Behind a flat cover on a robot's frame sit two circuit boards, which must be kept from dust and splashes. The cover measures 120 × 234 mm, with 14 mm corners, and lies over an opening of 84 × 198 mm in a milled face. Six M6 screws hold it, 51 mm to each side of the middle line, at mid-height and 104 mm above and below. Round each screw a steel washer of 10 mm outside diameter and 2 mm thickness keeps cover and face 2 mm apart. The seal for that gap is wanted, 600 a year; it must survive the cover being taken off for service.

The washers fix the gap at 2 mm, so the seal can be soft and needs no set screw torque. Closed-cell foam 3 mm thick is squeezed by a third; it follows the milled face and doesn't soak up water.

The outline matches the cover, with 14 mm corners, and the window is as wide and high as the opening. That leaves a frame 18 mm wide, with the screws in the middle of it. The six holes are 9.6 mm, slightly smaller than the washers, so the foam grips them until the cover is on. About 4 mm of foam remains on each side of a hole.

A steel-rule die cuts outline, window and holes in one stroke.

The part in FreeCAD (millimetres):

```python
"""Hatch gasket."""

import FreeCAD as App
import Part
from FreeCAD import Vector

FOAM = 3
SPACER_D = 10
SIDES = (-1, 1)
HATCH = (120, 234)
HATCH_OPENING = (84, 198)
HATCH_SCREWS = [(s * 51, z) for s in SIDES for z in (-104, 0, 104)]


def rounded_box(size, radius, thickness, point=(0, 0)):
    """A box centred on point in XY, with rounded upright edges."""
    width, height = size
    x, y = point
    box = Part.makeBox(width, height, thickness, Vector(x - width / 2, y - height / 2, 0))
    upright = [e for e in box.Edges if e.BoundBox.ZLength > thickness / 2]
    return box.makeFillet(radius, upright)


def plate(size, radius, thickness, holes=(), windows=()):
    """A flat blank with round holes (d, points) and oblong windows (size, point)."""
    blank = rounded_box(size, radius, thickness)
    for d, points in holes:
        for x, y in points:
            blank = blank.cut(Part.makeCylinder(d / 2, thickness, Vector(x, y, 0)))
    for window, point in windows:
        blank = blank.cut(rounded_box(window, 3, thickness, point))
    return blank


size = HATCH
radius = 14
opening = HATCH_OPENING
points = HATCH_SCREWS

result = plate(size, radius, FOAM, [(SPACER_D - 0.4, points)], [(opening, (0, 0))])
Part.show(result)
```
